Fixed pin that ends the swing of a brace joint, in both directions.

- Datum: the aluminium base's top face. The pin stands in an 8 mm through hole, 11.7 mm deep, 33 mm from the joint's axis.
- A turning disc lies from 1.8 to 6.6 mm above that face. The pin runs in its slot, 11.6 mm wide, and must not rise above the disc.
- A loose guard in the 1.8 mm gap has an 11.4 mm hole for it.
- First contact is by a polyurethane tube: 11.1 mm outside, 2.5 mm wall, 2.2 mm long. Once the tube has given a fifth of its wall, the pin itself must bear, so that wear does not move the stop.
- Worst blow: 35 N m about the joint's axis.
- No maintenance; sweat may reach it.
- Volume: 2,000 a year.

A fifth of 2.5 mm is 0.5 mm, so the hard collar is 11.1 − 2 × 0.5 = 10.1 mm across. It passes the guard's hole and meets the slot's end directly.

The blow is 35,000 / 33 = 1,060 N. The collar reaches 4.1 mm above the base and touches the disc from 1.8 mm up, on average 2.95 mm above the face. The 8 mm shank then bends at 1,060 × 2.95 / 51 = 61 MPa, comfortable for stainless 303, which also resists sweat and turns cleanly.

The shank is 0.04 mm over its hole and presses in 7 mm deep, until the collar seats on the base. A chamfered foot starts it straight. Above the collar, a 6.2 mm neck grips the tube's 6.1 mm bore over 1.9 mm, below a small chamfer. The tip ends 6.3 mm up, 0.3 below the disc's far face.

The part in CadQuery (millimetres):

```python
"""Stop pin, on its own axis Z, tip up. The base's top face is at z = 14.9 (SPINE_Z)."""

import cadquery as cq

SPINE_Z = 14.9
STOP_SHANK = 8
STOP_PRESS = 0.04
STOP_COLLAR = 10.1
STOP_NECK = 6.2
STOP_Z = (7.9, 19, 21.2)


def half_section(points):
    """A turned piece's section through (diameter, z) points, to revolve about Z."""
    return cq.Workplane("XZ").polyline([(d / 2, z) for d, z in points]).close()


STOP_SECTION = [(STOP_SHANK - 0.6, STOP_Z[0]), (STOP_SHANK + STOP_PRESS, STOP_Z[0] + 0.8), (STOP_SHANK + STOP_PRESS, SPINE_Z), (STOP_COLLAR, SPINE_Z), (STOP_COLLAR, STOP_Z[1]),
                (STOP_NECK, STOP_Z[1]), (STOP_NECK, STOP_Z[2] - 0.3), (STOP_NECK - 0.6, STOP_Z[2])]


def make_stop_pin():
    section = half_section([(0, STOP_Z[0]), *STOP_SECTION, (0, STOP_Z[2])])
    return section.revolve(360, (0, 0, 0), (0, 1, 0))


result = make_stop_pin()
```
